- Sits between two ball bearings in a wheel hub and carries the clamping force from one inner ring to the other.
- Bearings: bore 10 mm, inner ring 12.9 mm across, outer ring 19 mm. Their facing sides are 1.4 mm apart.
- The hub's bore is 19.02 mm. Outer rings turn with the hub; inner rings stand still on the axle.
- The axle is 9.99 mm with a 0.5 mm chamfer at its tip. It is withdrawn whenever the wheel comes off, and must go back in without anyone reaching the spacer.
- Yearly need: 24.

A plain ring would do the clamping, but it would drop inside the hub once the axle is out and block its return. So the ring carries a thin web, 18.7 mm across, which rests in the 19.02 mm hub bore and lets the spacer sink only 0.16 mm. The axle's chamfered tip is 8.99 mm across, so it still finds the 10.1 mm bore and lifts the spacer back.

The ring itself is 12 mm across and 1.4 mm long, and touches the inner rings only. The web is 0.8 mm thick and centred, which leaves 0.3 mm to the turning outer ring on each side.

It is turned from 303 stainless bar, which cuts cleanly at these thin sections and needs no coating.

CAD program (FreeCAD, mm):

```python
"""Bearing spacer."""

import FreeCAD as App
import Part
from FreeCAD import Vector

BEARING_GAP = 1.4
ABUTMENT_D = 12  # touches the inner rings only
SPACER_BORE = 10.1
SPACER_WEB_D, SPACER_WEB_T = 18.7, 0.8  # keeps the spacer within 0.16 of the hub's axis while the wheel is off, clear of the outer rings

abutment = Part.makeCylinder(ABUTMENT_D / 2, BEARING_GAP)
web = Part.makeCylinder(SPACER_WEB_D / 2, SPACER_WEB_T, Vector(0, 0, (BEARING_GAP - SPACER_WEB_T) / 2))
bore = Part.makeCylinder(SPACER_BORE / 2, BEARING_GAP + 2, Vector(0, 0, -1))

spacer = abutment.fuse(web).cut(bore).removeSplitter()

result = spacer
Part.show(result)
```
